A hand brake's linkage has joints that rock by about 20 degrees and must not seize in vacuum. This piece lines the eye at such a joint. Everything is centred on the pin's axis.

- Pin: hardened steel, 7.9 mm, with a vacuum grease that contains MoS2.
- Eye: 11 mm bore, in aluminium levers 12 mm thick and steel rockers 11.5 mm thick.
- The eye sits in an aluminium fork with a 13.4 mm gap, and its faces mustn't rub on the fork.
- Force across the joint: 0.8 kN.
- Sixteen a year, all alike.

Left bare, the lever's eye would rub aluminium on aluminium against the fork. A bush that stands out on both sides prevents that. At 13 mm long it is 0.5 mm proud of the levers and 0.75 mm proud of the rockers, and it leaves 0.2 mm on each side in the fork. One length therefore suits both eyes.

I turn it from phosphor bronze, which runs well on the hard, greased pin. The pressure is low: 800/(8 × 13) = 7.7 MPa. The outside is 11.05 mm for a press fit, and its ends are chamfered so that it enters straight. The bore is reamed to 8 mm, 0.1 mm over the pin, because pressing closes it a little.

CAD program (build123d, mm):

```python
"""Link bush. It stands proud of its eye on both sides, and takes the fork's rub."""

import math
from build123d import *

LINK_PIN_D = 8
LINK_BUSH_D = 11
LINK_BUSH_L = 13
PRESS = {11: 0.05, 13: 0.05, 25: 0.07, 30: 0.07, 44: 0.08, 56: 0.1, 62: 0.1}  # interference by diameter, twice a turned face's tolerance
LEAD = 0.5  # lead-in chamfer


def outline(points, plane=Plane.XY):
    """A closed sketch through corners (x, y) or (x, y, r): r rounds that corner, a negative r chamfers it."""
    spots, corners, edges = [Vector(*p[:2]) for p in points], [], []
    for k, p in enumerate(points):
        r, here = p[2] if len(p) > 2 else 0, spots[k]
        back, on = (spots[k - 1] - here).normalized(), (spots[(k + 1) % len(spots)] - here).normalized()
        half = math.radians(back.get_angle(on)) / 2
        reach = r / math.tan(half) if r > 0 else -r
        middle = here + (back + on).normalized() * (r / math.sin(half) - r) if r > 0 else None
        corners.append((here + back * reach, middle, here + on * reach))
    for (a, middle, b), following in zip(corners, corners[1:] + corners[:1]):
        if (a - b).length > 1e-6:
            edges.append(Edge.make_three_point_arc(a, middle, b) if middle is not None else Edge.make_line(a, b))
        if (following[0] - b).length > 1e-6:
            edges.append(Edge.make_line(b, following[0]))
    face = Face(Wire(edges))
    return plane * (face if face.normal_at().Z > 0 else -face)


def section(points):
    """Half the section (r, z) of a piece that is turned about Z."""
    return outline(points, Plane.XZ)


def ring(bore, outside, z0, z1, inner=0, outer=0):
    """The half section of a ring, with its inner and outer edges chamfered."""
    return section([(bore / 2, z0, -inner), (outside / 2, z0, -outer), (outside / 2, z1, -outer), (bore / 2, z1, -inner)])


with BuildPart() as bush:
    revolve(ring(LINK_PIN_D, LINK_BUSH_D + PRESS[LINK_BUSH_D], -LINK_BUSH_L / 2, LINK_BUSH_L / 2, 0, LEAD), Axis.Z)

result = bush.part
```
